- A fixed axle for the wheel that tensions a track belt. It stands out from one side of a 25 mm thick plate.
- Datum: the plate's inboard face. The plate has a slot 12.3 mm wide, in which the axle moves 6 mm either way.
- An M5 jack screw in the mid-plane of the plate's 20 mm core, 13 mm outboard, pulls the axle along the slot. An M10 nut on a 2.5 mm washer then locks it from outboard.
- The wheel runs on two 6001 bearings (12 x 28 x 8 mm), from 8 to 16 and from 50 to 58 mm inboard. A recess of 27.8 mm bore in its end leaves room from 2 to 8 mm.
- A cap with an M5 screw keeps the wheel on, and must not clamp the bearings.
- Belt load: 300 N at rest and 460 N at worst, 30 mm inboard.
- Rain and wash water. 120 a year.

This is a cantilever that must also slide and then lock. At 460 N the moment at the plate is 460 x 30 = 13.8 N m. On a 12 mm section that is 81 MPa, well within 303 stainless, which also stands the water. It is turned from bar.

A 26 mm collar, 6 mm long, bridges the slot. With the nut tight it passes the moment to the plate and spares the drilled shank. It has 0.9 mm of room in the wheel's recess. A 16 mm shoulder next to it touches only the bearing's inner ring.

The journal is 11.99 mm, so the bearings slip on. It ends 0.3 mm past the outer bearing, and the cap seats on the axle instead of the ring.

Outboard, a 12 mm shank lies in the slot, with a tapped M5 cross hole 13 mm along for the jack screw. The M10 thread is full from the plate's outer face, where the washer sits.

CAD program (build123d, mm):

```python
"""Idler axle."""

from functools import cache
from math import radians, tan
from build123d import *

LEAD = 0.5  # lead-in chamfer
SLIP = 0.01
PLATE_X, INNER_T, CORE_T, OUTER_T = 998, 3, 20, 2
CORE_X = PLATE_X + INNER_T
OUTER_X = CORE_X + CORE_T
FACE_X = OUTER_X + OUTER_T
PLATE_T = FACE_X - PLATE_X
MID_X = CORE_X + CORE_T / 2
ROLLER_X = 940
COLLAR_L = 2
END_PLAY = 0.3
TIP_X = ROLLER_X - END_PLAY
IDLER_RECESS = 6
IDLER_COLLAR_D = 26
IDLER_STUD_D = 10
IDLER_STUD_L = 40
AXLE_D = 12
SHOULDER_D = 16
TAP_DEPTH = 13


def turned(profile):
    """A piece revolved about z from its (radius, z) half section."""
    with BuildPart(mode=Mode.PRIVATE) as piece:
        with BuildSketch(Plane.XZ):
            Polygon(*profile, align=None)
        revolve(axis=Axis.Z)
    return piece.part


def lathe(outside, inside=None):
    """The half section between an outside and an inside contour, both with z rising."""
    return [*outside, *reversed(inside or [(0, outside[0][1]), (0, outside[-1][1])])]


def tapped(d, pitch, depth, z, way):
    """The contour of a blind tapped hole from its mouth at z: thread, then three pitches of tap drill, then the point."""
    core, floor = (d - pitch) / 2, depth + 3 * pitch
    return [(r, z + way * deep) for r, deep in ((d / 2, 0), (d / 2, depth), (core, depth), (core, floor), (0, floor + core * tan(radians(31))))]


def threaded_end(d, pitch, start, end):
    """The contour of a stud's thread, from its relief at start to its chamfered tip."""
    root = d / 2 - 0.7 * pitch
    return [(root, start), (root, start + 2 * pitch), (d / 2, start + 2 * pitch), (d / 2, end - 0.7 * pitch), (root, end)]


AXLE_TIP = TIP_X - PLATE_X  # z = 0 on the plate's inboard face, and z rises outboard
SEAT = (AXLE_D - SLIP) / 2
IDLER_AXLE_OUT = [(SEAT - LEAD, AXLE_TIP), (SEAT, AXLE_TIP + LEAD), (SEAT, -COLLAR_L - IDLER_RECESS), (SHOULDER_D / 2, -COLLAR_L - IDLER_RECESS),
                  (SHOULDER_D / 2, -IDLER_RECESS), (IDLER_COLLAR_D / 2, -IDLER_RECESS), (IDLER_COLLAR_D / 2, 0), (AXLE_D / 2, 0), (AXLE_D / 2, PLATE_T - 3),
                  *threaded_end(IDLER_STUD_D, 1.5, PLATE_T - 3, IDLER_STUD_L)]


@cache
def make_idler_axle():
    with BuildPart() as axle:
        add(turned(lathe(IDLER_AXLE_OUT, [*tapped(5, 0.8, TAP_DEPTH, AXLE_TIP, 1), (0, IDLER_STUD_L)])))
        with Locations((0, 0, MID_X - PLATE_X)):  # M5 for the jack screw
            Cylinder(2.5, 2 * AXLE_D, rotation=(0, 90, 0), mode=Mode.SUBTRACT)
    return axle.part


result = make_idler_axle()
```
